This is the upright cross wall of a driverless pallet stacker, between the drive bay and the lifting mast. Sizes in mm: y from the centre line, z from the floor.

- Side plates: inner faces at y ±392. Floor plate: z 30 to 40. Drive shelf: z 346 to 361. All are welded to it.
- Behind it, a sill at z 25 to 75 and four mast pads at y ±276, z 420 and 820. Each upper pad pulls with up to 7 kN.
- Battery: two M8 at y 184 and 324, z 821. Hydraulic pack: four M8, 156 x 40 apart, about y -296, z 590.
- Electrical plate: four M6. Cable duct and clips: seven M5.
- Oil ports pass at y ±152, z 97, and need a socket around a 22 hexagon. A cable bundle passes at y -88, z 97; an M12 x 1 switch sits at y -120, z 135.
- A cover closes above z 888; its shoulders slope inward from z 870.
- 300 a year, indoors.

Battery, hydraulic pack and electrics are screwed to this wall, and the chassis plates are welded to it, so one flat plate that carries the threads is the cheapest answer. It is S355, laser-cut, then drilled and tapped, and powder-coated after welding.

It is 12 thick. That gives the M8 screws of battery and hydraulic pack one and a half diameters of thread, with no nuts on the mast side, where nobody could hold them.

The plate is 784 wide, to fit between the side plates, and runs from z 30, level with the floor plate's underside, to z 887, 1 below the cover. Its top corners are cut back by 10 over the last 19 to follow the cover's shoulders.

The two port holes are 40 across, so a socket fits round the 22 hexagons. The cable hole is 30 and takes a grommet. The switch gets a fine thread, by which its sensing distance is set.

CAD program (build123d, mm):

```python
"""Bulkhead, drawn lying flat: x is the brief's y, y is the brief's z, and the thickness runs along z toward the mast."""

import math
from build123d import *

SIDES = (-1, 1)
HALF, SIDE_T = 400, 8
FLOOR_Z = 30
BULK_T = 12
SHELF_Z, SHELF_T = 346, 15
INSIDE = HALF - SIDE_T
SHELF_TOP = SHELF_Z + SHELF_T
WALL = 3
LEDGE_Z = 891
MAIN_Y = 152
PORT_Z = 97
BATTERY, BATTERY_Y, BATTERY_HOLES = (215, 248, 440), 254, 140
PACK_Y, PACK_Z, PACK_HOLES = -296, 590, (156, 40)
PLATE_SCREWS = [(-92, 563), (-186, 858), (112, 563), (112, 858)]
BULK_WAY = (-88, 97)
MAST_SWITCH_AT = (-120, 135)
DUCT_Y = 25
DUCT_Z = 300
DUCT_HOLES = 250
LOOM_CLIP, LEAD_CLIPS = (-88, 215), ((192, 215), (269, 72))
CUT = Mode.SUBTRACT
ON_FLOOR = (Align.CENTER, Align.CENTER, Align.MIN)


def polar(r, angle):
    return r * math.cos(math.radians(angle)), r * math.sin(math.radians(angle))


def four(dx, dy, at=(0, 0)):
    return [(at[0] + a * dx / 2, at[1] + b * dy / 2) for a in SIDES for b in SIDES]


def two(dx, dy, at=(0, 0)):
    return [(at[0] + s * dx / 2, at[1] + s * dy / 2) for s in SIDES]


def about_y(points):
    """An outline from its half on +x."""
    return points + [(-x, y, *r) for x, y, *r in points[::-1]]


def outline(points, plane=Plane.XY):
    """A closed sketch; a third number rounds that corner."""
    with BuildSketch(plane, mode=Mode.PRIVATE) as sketch:
        turn = sum(a[0] * b[1] - a[1] * b[0] for a, b in zip(points, points[1:] + points[:1]))
        Polygon(*[p[:2] for p in (points if turn > 0 else points[::-1])], align=None)
        for x, y, r in (p for p in points if len(p) == 3):
            fillet(sketch.vertices().sort_by_distance((x, y, 0))[0], r)
    return sketch.sketch


def rod(d, z0, z1, spots=((0, 0),), plane=Plane.XY, mode=Mode.ADD):
    with Locations(*[plane.location * Pos(x, y, z0) for x, y in spots]):
        Cylinder(d / 2, z1 - z0, align=ON_FLOOR, mode=mode)


def holes(d, z0, z1, spots=((0, 0),), plane=Plane.XY):
    rod(d, z0, z1, spots, plane, CUT)


BATTERY_LUG_Z = SHELF_TOP + BATTERY[2] + 20
CLIP_REACH = 15  # from a P-clip's bundle to its screw
CLIPS = [(*LOOM_CLIP, 180)] + [(s * y, z, turn) for s in SIDES for (y, z), turn in zip(LEAD_CLIPS, (90 - 90 * s, 90))]  # y, z, turn
DUCT_SCREWS = two(DUCT_HOLES, 0, (DUCT_Y, DUCT_Z))


def clip_screws(clips):
    return [(y - dy, z + dz) for y, z, turn in clips for dy, dz in [polar(CLIP_REACH, turn)]]


with BuildPart() as bulkhead:
    extrude(outline(about_y([(INSIDE, FLOOR_Z), (INSIDE, 868), (INSIDE - 10, LEDGE_Z - WALL - 1)])), BULK_T)
    holes(30, 0, BULK_T, [BULK_WAY])
    holes(40, 0, BULK_T, two(2 * MAIN_Y, 0, (0, PORT_Z)))  # room for a socket on the port extensions
    holes(12, 0, BULK_T, [MAST_SWITCH_AT])
    holes(8, 0, BULK_T, four(*PACK_HOLES, (PACK_Y, PACK_Z)) + two(BATTERY_HOLES, 0, (BATTERY_Y, BATTERY_LUG_Z)))
    holes(6, 0, BULK_T, PLATE_SCREWS)
    holes(5, 0, BULK_T, DUCT_SCREWS + clip_screws(CLIPS))

result = bulkhead.part
```
